This conductor joins a breaker to two terminal studs, all mounted on the same panel. The datum is the point midway between the studs, on their shoulders.

The studs are M8 and point backward at 23 mm left and right, with shoulders 15 mm across. The breaker's clamp opens downward. Its mouth is 70.5 mm above the datum and centred 0.5 mm to the right. The opening is 15 mm wide, runs from 16.5 to 26 mm behind the datum and is 16 mm deep. A screw presses the conductor against the rear face.

Breaker height can vary by 1.5 mm either way, and the conductor should still go fully home. It carries 100 A from the breaker. When a second battery is connected, another 100 A passes from stud to stud. Indoors, 40 °C outside the case. 3,000 a year.

One piece of 3 mm ETP copper does this without an extra joint. It is laser-cut, bent twice and tinned so that the contact faces don't oxidise.

The foot across the studs is 70 x 20 mm. Between them it may carry 200 A on 60 mm², 3.3 A/mm². Even over all 46 mm that would be only about half a watt.

The riser is 14 mm wide to enter the 15 mm clamp, and 100 A on its 42 mm² gives 2.4 A/mm². It steps back 23 mm at a height of 40 mm, so that its rear face lies on the clamp's rear face. The tip is 86.5 mm up, the full depth of the clamp. The bends have an inside radius of 3 mm, one thickness.

The stud holes are upright slots, 9 x 12 mm. The link is pushed home first, and the slots take up the 1.5 mm either way before the nuts are tightened.

The model, in OpenSCAD:

```openscad
// Positive link. The origin is midway between the stud holes, on the foot's rear face, 3 mm behind the studs' shoulders.
// x points right, y up and z forward, so the riser steps back toward -z.

$fn = 96;

CLEAR_8 = 9;  // clearance hole for M8
TERMINAL_X = -169;
TERMINAL_Z = 35;
TERMINAL_PITCH = 46;
STUD_SHOULDER = 14;
// copper links
BAR_W = 20;
BAR_T = 3;
BAR_END = 12;
BAR_CORNER = 3;
RISER_W = 14;
RISER_STEP = 40;
LINK_SLOT = 3;  // added to the holes of a link that joins two sub-assemblies
BREAKER_X = -145.5;
BREAKER_Z = 146;
NOSE_PROUD = 3;
BREAKER_H = 81;
BREAKER_FACE = 60;
CAGE_FLOOR = 17;
CAGE_DEPTH = 16;
RAIL_Y = BREAKER_FACE - NOSE_PROUD;

across = BREAKER_X - (TERMINAL_X + TERMINAL_PITCH / 2);
back = STUD_SHOULDER + BAR_T - (RAIL_Y - CAGE_FLOOR) + BAR_T / 2;
tip = BREAKER_Z - BREAKER_H / 2 + CAGE_DEPTH - TERMINAL_Z;
eps = 0.01;

function arc(centre, r, from, to, steps = $fn / 4) =
    [for (i = [0 : steps])
        let (a = from + (to - from) * i / steps)
        centre + r * [cos(a), sin(a)]];

module flat(length, width, t, corner = 1) {
    linear_extrude(t)
        offset(r = corner)
            square([length - 2 * corner, width - 2 * corner], center = true);
}

// Section of the riser: up from the foot, back at RISER_STEP, then on up to the tip
module riser_section(t = BAR_T, r = BAR_T) {
    middle = r + t / 2;
    upper_bend = [RISER_STEP - middle, t / 2 - middle];
    lower_bend = [RISER_STEP + middle, back + middle];
    polygon(concat(
        [[0, t]],
        arc(upper_bend, r + t, 90, 0),
        arc(lower_bend, r, 180, 270),
        [[tip, back + t / 2], [tip, back - t / 2]],
        arc(lower_bend, r + t, 270, 180),
        arc(upper_bend, r, 0, 90),
        [[0, 0]]
    ));
}

module slot(length, d) {
    hull()
        for (y = [-length / 2, length / 2])
            translate([0, y]) circle(d = d);
}

difference() {
    union() {
        flat(TERMINAL_PITCH + 2 * BAR_END, BAR_W, BAR_T, BAR_CORNER);
        translate([across, 0, 0])
            rotate([90, 0, 90])
                linear_extrude(RISER_W, center = true)
                    riser_section();
    }
    for (x = [-TERMINAL_PITCH / 2, TERMINAL_PITCH / 2])
        translate([x, 0, -eps])
            linear_extrude(BAR_T + 2 * eps)
                slot(LINK_SLOT, CLEAR_8);
}
```
